- Holds a 9 g servo upright above a robot's deck; the servo turns a sensor head.
- Datum: centre of the servo's case in plan, at the tops of four posts; y to the rear, mm.
- Posts: M3, at (±13, ±9.5). The deck lies 13 below their tops and has a window into which the servo's foot may dip by up to 2.
- Servo: case 11.8 × 22.2, long side along y. Lugs 32.2 over all, undersides 16 above the foot, with M2 holes 28 apart.
- Its lead leaves the front end 5 above the foot, through a root 3.8 wide that stands out by 1. The servo goes in from above.
- The turning head sweeps 7.3 above the post tops. A circuit board starts 19.5 behind the datum, with four 1.1 wires in front of it.
- Loads: 0.18 N m at stall; 5 N pushing the head rearward, 33 above the lugs.
- 2,000 a year, indoors.

A flat plate with a window is enough, since the lugs can lie on top and take M2 screws and nuts. Laser-cut acrylic needs no tool and no finishing. At 2.5 mm thick it lets the foot dip 0.5 mm into the deck's window and keeps 3 mm screw heads 1.8 mm below the sweeping head.

The window is 12.2 × 22.6 mm, 0.2 mm clear all round. The lead's root would catch on the front edge, so a notch 4.4 mm wide reaches 1.4 mm beyond the case. It runs on into the front screw hole.

That makes the front the weakest place, with 1.9 mm of acrylic left ahead of the hole. The 5 N push gives 5 × 33 / 28 = 6 N at a lug screw. Between posts 26 mm apart that bends this strip to about 20 MPa, which acrylic stands for a short knock.

The outline, 33 × 34 mm with 3 mm corners, covers the post screws' heads and leaves room for the wires behind.

CAD program (FreeCAD, mm):

```python
"""Servo plate."""

import FreeCAD as App
import Part
from FreeCAD import Vector

M3_CLEAR = 3.2
M2_CLEAR = 2.2
SERVO_L = 22.2
SERVO_W = 11.8
SERVO_HOLES = 28
SERVO_PLAY = 0.4
LEAD_NOTCH = (4.4, 1.4)  # lets the root of the servo's lead through the plate
ACRYLIC, PLATE_W, PLATE_L, PLATE_CORNER = 2.5, 33, 34, 3
PLATE_POSTS = [(i * 13, j * 9.5) for i in (-1, 1) for j in (-1, 1)]


def block(width, length, y=0, corner=0):
    box = Part.makeBox(width, length, ACRYLIC, Vector(-width / 2, y - length / 2, 0))
    if corner:
        upright = [e for e in box.Edges if e.BoundBox.ZLength > ACRYLIC / 2]
        box = box.makeFillet(corner, upright)
    return box


def servo_plate():
    plate = block(PLATE_W, PLATE_L, corner=PLATE_CORNER)
    plate = plate.cut(block(SERVO_W + SERVO_PLAY, SERVO_L + SERVO_PLAY))
    # the lead's notch runs out into the front screw hole
    plate = plate.cut(block(LEAD_NOTCH[0], 2 * LEAD_NOTCH[1], -SERVO_L / 2, 0.4))
    plate = plate.cut(block(M2_CLEAR - 0.6, SERVO_HOLES - SERVO_L, -SERVO_L / 2))
    for x, y in PLATE_POSTS:
        plate = plate.cut(Part.makeCylinder(M3_CLEAR / 2, ACRYLIC, Vector(x, y, 0)))
    for y in (-SERVO_HOLES / 2, SERVO_HOLES / 2):
        hole = Part.makeCylinder(M2_CLEAR / 2, ACRYLIC)
        hole.rotate(Vector(0, 0, 0), Vector(0, 0, 1), 90)  # keeps the seam in the notch's opening
        hole.translate(Vector(0, y, 0))
        plate = plate.cut(hole)
    return plate.removeSplitter()


result = servo_plate()
Part.show(result)
```
